Needed: a cover over the front half of a robot's left track, to stop mud and stones. The datum is the top middle of its joint with the rear fender; sizes in mm.

- Section, shared with rear fender and end cap: 130 wide, with a 98 flat and 16 × 16 bevels. The top falls 6.5° forward for 272.
- Hull wall, 65 inboard: M5 threads 50 and 150 forward, 90 down. A frame plate on that wall begins 101 down.
- Side skirt, 65 outboard: M4 screws 60 and 230 along the slope, 30 below the top.
- Joint cover: an M4 screw 11 along. End cap: three 2.9 screws, 9 from the front edge, in flat and bevels. Its tongue runs 16 back under the sheet; outside the middle 82 its legs reach 20 below the top, with their lower rear corners cut off by 5.
- On top: an M6 antenna 246 along and 33 inboard; pads 25 wide at 25-118, 135-150, 165-182 and 198-250.
- Tread: 100 wide, its top 53.5 down, level until 235 forward at most, then falling round a radius of 80.5.
- 50 a year.

The section is all straight runs, which suits folded sheet: 2 mm 5052, laser-cut with its holes, bent four times by 45° and powder coated. No tool is needed beyond the brake's own.

The inner side runs down as a wall that screws flat to the hull. It ends 99 mm below the datum, 2 mm above the frame plate, and its lower edge steps up to 75 mm towards the front.

The outer side is a lip that ends 40 mm below the top. That takes the skirt's screws at 30 mm, with 7 mm of metal below their holes. Pressed-in M4 nuts serve skirt and joint cover, because nobody can hold a nut over the track.

Above the tread the sheet is tightest about 235 mm forward. The top has fallen 27 mm there, so about 24 mm stay free under the sheet, less the antenna's nut, and 13 mm at each side. The end cap's tongue comes closer: about 257 mm forward its legs stand only some 7 mm off the tread's edges, when the track reaches furthest forward.

The windows for the pads have 0.3 mm of play on each side.

CAD program (CadQuery, mm):

```python
"""Left front fender."""

import math
import cadquery as cq

LEFT, RIGHT = 1, -1
SIDES = (LEFT, RIGHT)
FRONT, REAR = -1, 1
CLEAR = {3: 3.4, 4: 4.5, 5: 5.5, 6: 6.6, 8: 9}
CLINCH = {3: (4.2, 6.3, 1.5), 4: (5.4, 7.9, 2), 5: (6.4, 8.7, 2)}  # hole, body, height
BEND_R = 2.5
TRACK_X = 215
HULL_X = 150
PEAK_Y, PEAK_Z, FENDER_T = -40, 337, 2
FENDER_SLOPE, FENDER_L = {FRONT: 6.5, REAR: 5}, {FRONT: 272, REAR: 385}  # the rear one and its cap stand 23 or more off the tread
FENDER_HALF, FENDER_BEVEL, FENDER_LIP = TRACK_X - HULL_X, 16, 40
FENDER_FOOT_Z, FENDER_ARCH = 238, {FRONT: (-215, 262), REAR: (195, 262)}
FENDER_SCREW_Z, FENDER_SCREW_YS = 247, {FRONT: (-190, -90), REAR: (90, 175)}
LIP_SCREW_DROP, LIP_SCREWS = 30, {FRONT: (60, 230), REAR: (60, 340)}
INSERT_W, INSERT_PADS = 25, [(25, 118), (135, 150), (165, 182), (198, 250)]
ANTENNA_AT, ANTENNA_HOLE = (-33, 246), 6.5
CAP_SCREW_BACK = 9
CROWN_SCREW = 11


def mirrored(half):
    """An outline from its +x half."""
    return [*half, *((-x, y) for x, y in reversed(half))]


def fender_top(drop, inset=0):
    """The flat top and the two bevels, from the outer side to the inner."""
    side, corner = FENDER_HALF - inset, inset * math.tan(math.radians(22.5))
    return mirrored([(side, -drop), (side, -FENDER_BEVEL - corner), (FENDER_HALF - FENDER_BEVEL - corner, -inset)])


def bevel_reach(edge):
    """How far out an edge lies, measured square to the bevels."""
    return abs(edge.Center().x) + edge.Center().z


def insert_pads(play):
    pads = cq.Workplane("XY")
    for near, far in INSERT_PADS:
        pad = (
            cq.Workplane("XY", origin=(0, -(near + far) / 2, 0))
            .rect(INSERT_W + 2 * play, far - near + 2 * play)
            .extrude(-FENDER_T)
            .edges("|Z")
            .fillet(2 + play)
        )
        pads = pads.add(pad)
    return pads.vals()


end = FRONT
length = FENDER_L[end]

# the bent sheet, lying level with its peak at the origin
outside = fender_top(FENDER_LIP)[:-1] + [(-FENDER_HALF, -120)]
inside = fender_top(FENDER_LIP, FENDER_T)[:-1] + [(-FENDER_HALF + FENDER_T, -120)]
bevel_face = FENDER_HALF - FENDER_BEVEL
fender = (
    cq.Workplane("XZ", origin=(0, 20, 0))
    .polyline(outside + inside[::-1])
    .close()
    .extrude(length + 20)
)
fender = fender.edges("|Y").filter(lambda e: bevel_face - 4 < bevel_reach(e) < bevel_face - 1).fillet(BEND_R)
fender = fender.edges("|Y").filter(lambda e: bevel_reach(e) > bevel_face - 1).fillet(BEND_R + FENDER_T)

# crown and lip screws
fender = fender.cut(
    cq.Workplane("XY")
    .pushPoints([(0, end * CROWN_SCREW)])
    .circle(CLINCH[4][0] / 2)
    .extrude(-2 * FENDER_T)
)
fender = fender.cut(
    cq.Workplane("YZ", origin=(FENDER_HALF, 0, 0))
    .pushPoints([(end * along, -LIP_SCREW_DROP) for along in LIP_SCREWS[end]])
    .circle(CLINCH[4][0] / 2)
    .extrude(-2 * FENDER_T)
)

# cap screws, one in each bevel and one in the top
for side in (*SIDES, 0):
    at = (side * (FENDER_HALF - FENDER_BEVEL / 2), end * (length - CAP_SCREW_BACK), -abs(side) * FENDER_BEVEL / 2)
    fender = fender.cut(
        cq.Workplane(cq.Plane(origin=at, xDir=(0, 1, 0), normal=(side, 0, 1)))
        .circle(CLEAR[3] / 2)
        .extrude(-2 * FENDER_T)
    )

# antenna and insert pads
antenna_x, antenna_along = ANTENNA_AT
fender = fender.cut(
    cq.Workplane("XY")
    .pushPoints([(antenna_x, end * antenna_along)])
    .circle(ANTENNA_HOLE / 2)
    .extrude(-2 * FENDER_T)
)
for pad in insert_pads(0.3):
    if isinstance(pad, cq.Shape):
        fender = fender.cut(cq.Workplane(obj=pad))

# tilt to the slope and trim upright at the peak
fender = fender.rotate((0, 0, 0), (1, 0, 0), -end * FENDER_SLOPE[end])
fender = fender.cut(cq.Workplane("XZ", origin=(0, end * 0.3, 0)).rect(400, 400).extrude(-50))

# the inner wall's lower edge, which steps up towards the front, and its screw holes
wall = cq.Workplane("YZ", origin=(-FENDER_HALF, -PEAK_Y, -PEAK_Z))
arch_y, arch_z = FENDER_ARCH[end]
fender = fender.cut(
    wall.polyline([
        (-end * 400, FENDER_FOOT_Z),
        (arch_y - end * 8, FENDER_FOOT_Z),
        (arch_y + end * 8, arch_z),
        (end * 400, arch_z),
        (end * 400, 100),
        (-end * 400, 100),
    ])
    .close()
    .extrude(2 * FENDER_T, both=True)
)
fender = fender.cut(
    cq.Workplane("YZ", origin=(-FENDER_HALF, -PEAK_Y, -PEAK_Z))
    .pushPoints([(y, FENDER_SCREW_Z) for y in FENDER_SCREW_YS[end]])
    .circle(CLEAR[5] / 2)
    .extrude(2 * FENDER_T, both=True)
)

result = fender
```
